This half of a toy quadcopter's body stands on the floor, carries the battery and closes over four motors. Sizes are in mm from the floor under the centre; x nose, y left.

- Motors: Ø7×20 cans, upright at (±32, ±32), undersides at z 1. The upper half grips them; steady their lower ends. Two 0.55 wires leave inboard underneath.
- Battery: 30×20×7.5, may swell 0.5. Slides in from the tail to x 12, underside at z 3, under a pad pressing 4 N.
- Upper half: meets at z 11.5, dipping to z 8 ahead of x 12.4 and at the flanks. Arms 6 wide, pods 12.4. Ø2.4 bosses end at z 10.7, 7 outboard and 18.3 inboard of each motor, and at z 7.4 at (19.5, 0) and (−2, ±12.6).
- Ø1.2 screws, Ø2.3 heads, from below.
- Circuit board above z 13.7, its screw heads above 12.7.
- 2 m falls; 200,000 yearly.

At 200,000 a year this is a moulding, in ABS for stiffness and toughness, and I want a tool without slides. So every window, slot and screw recess opens downwards. Two straps cross over the battery; steel that reaches up through two wide belly slots forms their undersides.

Walls are about 1 mm. The bay is 20.6 × 8.2 mm, which leaves the battery 0.3 mm each side and 0.7 mm above, more than its swelling. A 1 mm bulkhead, 16 mm wide and backed by two ribs, stops its nose. A ramp under the rear strap leads it in.

Each motor's end sits in a 7.12 mm socket. The ledge below is at z 0.8, 0.2 mm clear of the can, so closing the body never pushes on the motor. A slot about 1.4 mm wide passes the two wires, with a funnel above it to lead them in.

The bosses enter 2.6 mm sockets, which share side loads in a fall with the small screws.

The part in CadQuery (millimetres):

```python
"""Lower shell."""

import math
import cadquery as cq

span = 64.0  # from shaft to shaft
reach = span / math.sqrt(2)
wall, limb_wall, rib = 1.0, 0.9, 0.8
draft = 1.0
belly_z, chine_z, keel_z, seam_z, lid_z = 2.0, 8.0, 9.2, 11.5, 14.4
floor_z = belly_z + wall
limb_stations = (-3.0, -5.5, -8.0, -11.0, -14.0)
limb_root = 13.0 - reach
cage_rows = [
    (0.0, 4.2, 3.7, 2.2, 0.8, 0.7, 0.7, 0.7),
    (0.8, 5.0, 4.3, 3.0, 1.1, 0.9, 0.8, 0.8),
    (4.0, 5.7, 4.7, 3.7, 1.8, 1.2, 1.0, 0.9),
    (7.0, 6.7, 5.2, 4.2, 2.6, 1.6, 1.2, 1.0),
    (keel_z, 8.1, 5.8, 4.8, 3.5, 2.4, 1.6, 1.3),
    (10.1, 8.6, 6.0, 5.1, 3.9, 3.0, 2.4, 2.3),
    (10.8, 8.9, 6.1, 5.3, 4.1, 3.3, 2.9, 2.8),
    (seam_z, 9.1, 6.2, 5.4, 4.2, 3.4, 3.05, 3.0),
    (lid_z, 9.5, 6.5, 5.7, 4.5, 3.7, 3.35, 3.3),  # runs on past the seam, where it is trimmed
]
cage_room_z = 4.0
spine = [(-4.1, -1.0), (-4.7, 1.5), (-5.7, 4.2), (-7.5, 7.0), (-10.2, 8.8), (-14.0, keel_z)]
collar_r, collar_half, collar_z = 17.8, 3.2, 8.9
dimple_x, dimple_d, dimple_deep = -23.2, 1.0, 0.2
foot_hole_d, wire_slot, wire_slot_x = 5.4, 1.4, -4.9
funnel_w, funnel_x, funnel_z = 3.4, -4.3, 2.4  # leads the motor's wires into their slot as the shells close
lintel_z = 9.8
inner_window, outer_window = (-5.1, 2.1), (3.6, 3.2)  # the corner of each three-sided window
mid_window, mid_sill_z, mid_sill_r = (-2.6, 1.6), 4.4, 4.6
inner_sill, outer_sill = ((-5.0, 5.9), (-7.3, 8.3)), (4.4, 3.8, 6.8)
belly = [(15.9, 0), (15.8, 4), (15.4, 7.6), (14.3, 9.4), (11.2, 10.6), (7.5, 11.1), (3, 11.5), (-2.5, 11.5), (-7.5, 11.3), (-12.7, 10.8), (-17, 8.1), (-22, 5.3), (-26.2, 2.9), (-28.0, 0)]
chine = [(17.2, 0), (17.1, 4.4), (16.7, 8.0), (15.1, 10.2), (12.1, 12.1), (8.3, 13.7), (3, 15.3), (-2.5, 14.8), (-7.7, 13.4), (-12.9, 11.9), (-17.4, 8.9), (-22.4, 6.1), (-26.8, 3.5), (-28.8, 0)]
tub_rows = [(belly_z, 0.0), (2.5, 0.32), (3.6, 0.65), (5.5, 0.91), (chine_z, 1.0), (seam_z, 1.06)]  # height, share of the way from belly to chine
chin_root = [(17.8, 0), (17.7, 2.2), (17.5, 4.4), (16.9, 6.2), (15.0, 7.2), (12.5, 6), (11.5, 0)]
chin = [(23.8, 0), (22.8, 2.6), (21.6, 5.0), (18.8, 7.0), (15.6, 9.0), (12.0, 7), (11.0, 0)]
chin_rows = [(4.2, 0.0), (5.2, 0.42), (6.6, 0.82), (chine_z, 1.0)]
cheek_dip = ((-6.0, 6.2), (-7.8, 8.6))
nose_dip, nose_dip_x = (8.4, 10.0), 12.4
wide_slot_y = 10.5  # the two wide ones form the bay's sides
rear_slot = [(-15.9, 0), (-14.0, 3.8), (-12.5, 6.0), (-11.5, wide_slot_y), (-8.1, wide_slot_y), (-8.8, 5.9), (-12.1, 2.6), (-11.8, 0)]
front_slot = [(5.1, 0), (6.3, 6.0), (8.4, wide_slot_y), (11.8, wide_slot_y), (9.8, 6.4), (9.3, 2.8), (10.1, 0)]
bottle_slot = [(-10.7, 0), (-10.2, 1.0), (-5.8, 1.0), (-1.8, 2.7), (3.3, 2.7)]
side_slot = [(-10.1, 3.4), (-9.6, 4.1), (-5.6, 4.1), (-1.2, 7.5), (5.1, 7.5), (5.1, 5.2), (-1.4, 5.2), (-5.2, 2.7), (-9.6, 2.7)]
slot_r = 0.4
cell_size = (30.0, 20.0, 7.5)
cell_front = 12.0
bay_play, bay_swell = 0.3, 0.7  # each side, and over the cell: the shell never squeezes the pouch
bay_half, bay_top = cell_size[1] / 2 + bay_play, floor_z + cell_size[2] + bay_swell
bay_mouth_x, bay_wall_x, bay_flare = -10.0, -14.2, (4.0, 2.8)
guide_ribs_x = (-6.4, 5.0)
bulkhead_half, bulkhead_z, stop_ribs_y, stop_rib_z = 8.0, 10.0, 5.0, 7.0
rear_strap = [(-14.4, 0), (-14.0, 2.4), (-11.5, 6.0), (-10.7, 10), (-10.7, 13), (-9.1, 13), (-9.1, 10), (-9.8, 5.9), (-12.5, 2.4), (-12.8, 0)]
front_strap = [(6.8, 0), (7.3, 6), (9.3, 10), (9.3, 13), (10.9, 13), (10.9, 10), (9.0, 6), (8.8, 2.6), (9.7, 0)]
strap_top, strap_half = bay_top + limb_wall, bay_half + 1.1
strap_ramp = (0.7, 0.45)  # leads the cell under the rear strap
clear_d = 1.4
recess_d = 2.6
well_d = 2.8
spigot_d = 2.4
spigot_play = 0.2
limb_screws = [(-18.3, 0), (7.0, 0)]
limb_seat_z, limb_pad_z, limb_socket_l = 9.9, 10.7, 0.4
body_screws = [(19.5, 0), (-2.0, 12.6), (-2.0, -12.6)]
body_seat_z, body_pad_z = 6.5, 7.4
motor_d = 7.0
ledge_z = 0.8
motor_play = 0.12
slope = math.tan(math.radians(draft))
pods = [cq.Location((0, 0, 0), (0, 0, 1), a) * cq.Location((reach, 0, 0)) for a in (45, 135, 225, 315)]  # front left, rear left, rear right, front right


def eased(rows, count=14):
    """Rows at even steps, on curves that pass through the given ones and never overshoot them."""
    steps = [math.hypot(b[0] - a[0], max(abs(v - u) for u, v in zip(a[1:], b[1:]))) for a, b in zip(rows, rows[1:])]
    rates = [[(v - u) / h for u, v in zip(a, b)] for a, b, h in zip(rows, rows[1:], steps)]
    slopes = [rates[0], *([2 * p * q / (p + q) if p * q > 0 else 0 for p, q in zip(a, b)] for a, b in zip(rates, rates[1:])), rates[-1]]
    out = []
    for i in range(count):
        s, k = i * sum(steps) / (count - 1), 0
        while k < len(steps) - 1 and s > steps[k]:
            s, k = s - steps[k], k + 1
        t, h = s / steps[k], steps[k]
        out.append([(1 + 2 * t) * (1 - t) ** 2 * a + t * (1 - t) ** 2 * h * p + t * t * (3 - 2 * t) * b + t * t * (t - 1) * h * q
                    for a, b, p, q in zip(rows[k], rows[k + 1], slopes[k], slopes[k + 1])])
    return out


def levels(rows, count=14):
    """(height, half outline) at even steps."""
    return [(r[0], list(zip(r[1::2], r[2::2]))) for r in eased([(z, *(v for p in half for v in p)) for z, half in rows], count)]


def between(low, high, shares):
    """Half outlines that lie a share of the way from low to high."""
    return [(z, [(a + f * (c - a), b + f * (d - b)) for (a, b), (c, d) in zip(low, high)]) for z, f in shares]


def limb_outlines(rows):
    return [(z, [(tip, 0), (0.86 * tip, 0.39 * wide), (0.50 * tip, 0.81 * wide), (0.5, wide), *zip(limb_stations, halves)]) for z, tip, wide, *halves in rows]


def hollowed(rows, thick, z0, z1, narrowest=0.0):
    """The half outlines of the room behind a wall, from z0 to z1: as far as a ball of the wall's thickness leaves it free."""
    fine, out = levels(rows, 160), []

    def outline(z):
        k = min(max(sum(level < z for level, _ in fine), 1), len(fine) - 1)
        (za, low), (zb, high) = fine[k - 1], fine[k]
        return between(low, high, [(z, (z - za) / (zb - za))])[0][1]

    for n in range(16):
        z = z0 + (z1 - z0) * n / 15
        ball = [(outline(z + thick * math.sin(k / 20)), thick * math.cos(k / 20)) for k in range(-31, 32)]
        half, inner = outline(z), []
        for i, (x, y) in enumerate(half):
            before = half[i - 1] if i else (half[1][0], -half[1][1])
            after = half[i + 1] if i + 1 < len(half) else (x - 1, y) if y else (before[0], -before[1])
            nx, ny, _ = cq.Vector(after[1] - before[1], before[0] - after[0]).normalized().toTuple()
            px, py = min(((near[i][0] - nx * step, near[i][1] - ny * step) for near, step in ball), key=lambda p: p[0] * nx + p[1] * ny)
            inner.append((px, max(py, narrowest + (z - z0) * slope) if y else 0))
        out.append((z, inner))
    return out


def paces(stack):
    """Spline parameters that all sections of one loft share."""
    half, run = stack[len(stack) // 2][1][::-1], [0.0]
    for a, b in zip(half, half[1:]):
        run.append(run[-1] + math.dist(a, b))
    return run + [2 * run[-1] - s for s in run[-2::-1]]


def round_trip(z, half):
    return [cq.Vector(x, -y, z) for x, y in half[:0:-1]] + [cq.Vector(x, y, z) for x, y in half]


def hull(rows):
    """A body through level, closed outlines."""
    stack = levels(rows)
    wires = [cq.Wire.assembleEdges([cq.Edge.makeSpline(round_trip(*level)[:-1], periodic=True, parameters=paces(stack))]) for level in stack]
    return cq.Workplane(obj=cq.Solid.makeLoft(wires))


def limb(rows, root):
    """A pod that flows into a straight arm, which ends at root."""
    stack, wires = levels(rows, 24), []
    for z, half in stack:
        points, arm = round_trip(z, half), half[-1][1]
        pod = cq.Edge.makeSpline(points, tangents=[cq.Vector(1, 0, 0), cq.Vector(-1, 0, 0)], parameters=paces(stack), scale=False)
        sides = cq.Wire.makePolygon([points[-1], cq.Vector(root, arm, z), cq.Vector(root, -arm, z), points[0]])
        wires.append(cq.Wire.assembleEdges([pod, *sides.Edges()]))
    return cq.Workplane(obj=cq.Solid.makeLoft(wires))


def under_spine(lift=0.0):
    """What lies under the arm and the pod's inboard spine, or under a line so much further in."""
    ways = [cq.Vector(b[0] - a[0], b[1] - a[1]).normalized() for a, b in zip([spine[0], *spine], spine[1:])] + [cq.Vector(-1, 0)]
    line = [(x + lift * way.y, z - lift * way.x) for (x, z), way in zip(spine, ways)]
    return (
        cq.Workplane("XZ")
        .spline(line, tangents=[ways[0], ways[-1]])
        .lineTo(-reach, line[-1][1])
        .lineTo(-reach, line[0][1])
        .close()
        .extrude(8, both=True)
    )


def drafted(d, z0, z1, at=(0, 0)):
    """A post or a hole that is d across at z0 and widens toward z1."""
    return cq.Solid.makeCone(d / 2, d / 2 + abs(z1 - z0) * slope, abs(z1 - z0), cq.Vector(*at, z0), cq.Vector(0, 0, z1 - z0))


def both_sides(half):
    return half + [(x, -y) for x, y in half[::-1] if y]


def inset(points, d):
    """A counter-clockwise outline with all its sides moved in by d."""
    out = []
    for (ax, ay), (x, y), (bx, by) in zip([points[-1], *points], points, [*points[1:], points[0]]):
        a, b = cq.Vector(x - ax, y - ay).normalized(), cq.Vector(bx - x, by - y).normalized()
        k = d / (1 + a.dot(b))
        out.append((x - k * (a.y + b.y), y + k * (a.x + b.x)))
    return out


def loop(points, z):
    """A closed, level outline."""
    return cq.Wire.makePolygon([cq.Vector(x, y, z) for x, y in points], close=True)


def rounded_loop(points, z):
    wire = loop(points, z)
    return wire.fillet2D(slot_r, wire.Vertices())


def rounded_wall(length, width, z0, z1):
    """An upright wall with rounded corners."""
    outline = cq.Sketch().rect(length, width).vertices().fillet(slot_r)
    return cq.Workplane(origin=(0, 0, z0)).placeSketch(outline).extrude(z1 - z0, taper=draft / 2)


def above(z):
    return cq.Workplane(origin=(0, 0, z)).box(3 * span, 3 * span, span, centered=(True, True, False))


def at_pods(body):
    return cq.Workplane(obj=cq.Compound.makeCompound([body.val().moved(pod) for pod in pods]))


def over_seam():
    """All that lies on the upper shell's side of the seam."""
    (rear_low, front_low), (rear_high, front_high) = cheek_dip
    side = above(seam_z)
    for way in (1, -1):
        side = side.union(
            cq.Workplane("XZ")
            .workplane(offset=way * (bay_half + 0.5))
            .polyline([(rear_low, chine_z), (front_low, chine_z), (front_high, seam_z), (rear_high, seam_z)])
            .close()
            .extrude(way * span / 6)
        )
    return side.union(
        cq.Workplane("YZ")
        .workplane(offset=nose_dip_x)
        .polyline([(-nose_dip[0], chine_z), (nose_dip[0], chine_z), (nose_dip[1], seam_z), (-nose_dip[1], seam_z)])
        .close()
        .extrude(span / 4)
    )


def lower_skin():
    """Belly, chin, arms and pods as one solid."""
    collar_low = collar_half - (seam_z - collar_z) / math.tan(math.radians(76))
    collar = (
        cq.Workplane("YZ")
        .workplane(offset=collar_r - reach)
        .polyline([(-collar_low, collar_z), (collar_low, collar_z), (collar_half, seam_z), (-collar_half, seam_z)])
        .close()
        .extrude(limb_root + reach + 1 - collar_r)
        .edges("|X")
        .edges("<Z")
        .fillet(1.6)
    )
    cage = limb(limb_outlines(cage_rows), limb_root).cut(above(seam_z)).cut(under_spine()).union(collar)
    return (
        hull(between(belly, chine, tub_rows))
        .union(hull(between(chin_root, chin, chin_rows)))
        .union(at_pods(cage))
    )


def bay_mouth():
    """Where the cell slides in, over the tongue and between the rear arms."""
    top = seam_z + 0.2
    half = bay_half + (top - floor_z) * slope
    outline = both_sides([(bay_mouth_x, half), (bay_wall_x, half), (bay_wall_x - bay_flare[0], half + bay_flare[1]), (-span / 2, half + bay_flare[1])])
    return cq.Workplane(obj=cq.Solid.makeLoft([loop(outline, top), loop(inset(outline, (top - floor_z) * slope), floor_z)], True))


def strap_walls():
    """The straps stand as walls across the bay; the wide slots open them."""
    rear, front = (
        cq.Workplane(origin=(0, 0, belly_z))
        .polyline(both_sides(half)[::-1])
        .close()
        .extrude(strap_top - belly_z, taper=draft * 0.6)
        for half in (rear_strap, front_strap)
    )
    return rear.union(front)


def bay_frame():
    """What rises past the seam: the straps' tops and the bulkhead."""
    tops = cq.Workplane(origin=(0, 0, bay_top - wall)).box(span, 2 * strap_half, 3 * wall, centered=(True, True, False))
    bulkhead = rounded_wall(wall, 2 * bulkhead_half, floor_z - wall / 2, bulkhead_z).translate((cell_front + wall / 2, 0, 0))
    return strap_walls().intersect(tops).union(bulkhead)


def wide_slots():
    """They reach up to the straps, and form the ramp under the rear one's edge."""
    run, rise = strap_ramp
    rear, front = (
        cq.Solid.makeLoft([rounded_loop(inset(both_sides(half)[::-1], (z - belly_z) * slope), z) for z in (belly_z, top)], True)
        for half, top in ((rear_slot, bay_top + rise), (front_slot, bay_top))
    )
    edge = rear_strap[:len(rear_strap) // 2]
    ramp = cq.Solid.makeLoft([
        loop(both_sides([*((x + ahead, y) for x, y in edge), (0, edge[-1][1])])[::-1], z)
        for z, ahead in ((bay_top, run + 0.2), (bay_top + rise, 0.2))
    ], True)
    return cq.Workplane(obj=rear).union(front).cut(ramp)


def lower_room():
    """The inside of the lower shell, with its wells, pads and ribs left standing."""
    top = seam_z + 0.2
    cage = (
        limb(hollowed(limb_outlines(cage_rows), wall, cage_room_z, lid_z - wall, wire_slot / 2 - 0.1), limb_root - 1)
        .cut(above(top))
        .cut(under_spine(limb_wall))
    )
    # socket for the motor's end cap, with a lead-in: it keeps the motor from rocking in its sleeve
    r = (motor_d + motor_play) / 2
    cage = cage.union(
        cq.Workplane("XZ")
        .polyline([(0, ledge_z), (r, ledge_z), (r, cage_room_z - 0.6), (r + 0.1, cage_room_z + 0.1), (0, cage_room_z + 0.1)])
        .close()
        .revolve(360, (0, 0, 0), (0, 1, 0))
    )
    cage = cage.union(
        cq.Workplane("YZ")
        .workplane(offset=funnel_x)
        .polyline([(y, z) for z, y in both_sides([(funnel_z, wire_slot / 2 - 0.1), (cage_room_z + 0.1, funnel_w / 2)])])
        .close()
        .extrude(-funnel_x / 2)
    )
    # the windows' sills
    cage = cage.union(
        cq.Workplane(origin=(0, 0, top))
        .center(sum(mid_window) / 2, 0)
        .rect(mid_window[1] - mid_window[0] + 0.1, 14)
        .extrude(mid_sill_z - top, taper=draft)
        .intersect(cq.Workplane(obj=drafted(2 * mid_sill_r, mid_sill_z, top)))
    )
    cage = cage.union(
        cq.Workplane("XZ")
        .polyline([*inner_sill[::-1], (inner_sill[0][0] + 0.3, top), (inner_sill[1][0] - 0.1, top)])
        .close()
        .extrude(inner_window[1] + 0.02, both=True)
    )
    cage = cage.union(
        cq.Workplane(origin=(0, 0, top))
        .center(outer_sill[0] - 1.4 / 2, 0)
        .rect(1.4, 2 * outer_sill[1])
        .extrude(outer_sill[2] - top, taper=draft)
    )
    # wells and pads under the screws
    cage = cage.cut(drafted(recess_d + 2 * rib, limb_pad_z, 0, limb_screws[1]))
    cage = cage.cut(
        cq.Workplane(origin=(*limb_screws[0], limb_pad_z + limb_socket_l - 2.4))
        .box(recess_d + 2 * rib, 6, 2.4, centered=(True, True, False))
    )
    # sockets for the upper shell's spigots, which key the two halves of the arm together
    cage = cage.union(
        cq.Workplane(origin=(0, 0, limb_pad_z))
        .pushPoints(limb_screws)
        .circle((spigot_d + spigot_play) / 2)
        .extrude(top - limb_pad_z)
    )

    room = (
        hull(hollowed(between(belly, chine, tub_rows), wall, floor_z, top))
        .union(hull(hollowed(between(chin_root, chin, chin_rows), wall, chin_rows[0][0] + wall, chine_z + 0.2)))
        .union(at_pods(cage))
        .union(bay_mouth())
    )
    # wells of the body screws, each with a socket for the upper shell's spigot
    sockets = cq.Workplane(origin=(0, 0, body_pad_z)).pushPoints(body_screws).circle((spigot_d + spigot_play) / 2).extrude(2)
    for screw in body_screws:
        room = room.cut(cq.Workplane(obj=drafted(well_d + 2 * rib, chine_z, belly_z, screw)).cut(sockets))
    room = room.cut(strap_walls())
    # ribs that guide the cell's sides, and ribs that back the bulkhead
    guide_rib = rounded_wall(rib + 0.2, 6, belly_z, stop_rib_z)
    for x in guide_ribs_x:
        for side in (1, -1):
            room = room.cut(guide_rib.translate((x, side * (bay_half + 3), 0)))
    return room.cut(
        cq.Workplane(origin=(0, 0, belly_z))
        .pushPoints([(cell_front + wall / 2 + 4.5 / 2, side * stop_ribs_y) for side in (1, -1)])
        .rect(4.5, rib + 0.1)
        .extrude(stop_rib_z - belly_z, taper=draft / 2)
    )


def lower_openings():
    """Slots, windows, screw recesses and foot holes: all are open from below."""
    spread = (lintel_z + 1) * slope
    cage = (
        cq.Workplane(origin=(0, 0, -1))
        .pushPoints([(inner_window[0] + spread - 4.8 / 2, side * (inner_window[1] - spread + 5 / 2)) for side in (1, -1)])
        .rect(4.8, 5)
        .pushPoints([(outer_window[0] - spread + 4 / 2, side * (outer_window[1] - spread + 4 / 2)) for side in (1, -1)])
        .rect(4, 4)
        .pushPoints([(sum(mid_window) / 2, 0)])
        .rect(mid_window[1] - mid_window[0] + 2 * spread, 15)
        .extrude(lintel_z + 1, taper=draft)
        .cut(drafted(2 * (mid_sill_r - (mid_sill_z + 1.5) * slope - 0.02), -1.5, seam_z))
    )
    cage = cage.union(cq.Workplane(origin=(0, 0, -1)).circle(foot_hole_d / 2).extrude(ledge_z + 1))
    cage = cage.union(
        cq.Workplane(origin=(0, 0, -1))
        .center(wire_slot_x - 0.1 + 3 / 2, 0)
        .rect(3, wire_slot + 0.1)
        .extrude(cage_room_z + 1.6, taper=draft)
    )
    for screw in limb_screws:
        cage = cage.union(drafted(recess_d, limb_seat_z, -1, screw))
        cage = cage.union(drafted(clear_d, limb_pad_z, limb_seat_z, screw))
    cage = cage.union(cq.Workplane(origin=(dimple_x, 0, keel_z + dimple_deep - 1)).circle(dimple_d / 2).extrude(1))

    openings = wide_slots()
    for outline in (both_sides(bottle_slot)[::-1], side_slot[::-1], [(x, -y) for x, y in side_slot]):
        openings = openings.union(cq.Solid.extrudeLinear(rounded_loop(outline, belly_z), [], cq.Vector(0, 0, wall)))
    for screw in body_screws:
        openings = openings.union(drafted(well_d, body_seat_z, 0, screw))
        openings = openings.union(drafted(clear_d, body_pad_z, body_seat_z, screw))
    return openings.union(at_pods(cage))


result = (
    lower_skin()
    .cut(lower_room())
    .cut(over_seam())
    .union(bay_frame())
    .cut(lower_openings())
)
```
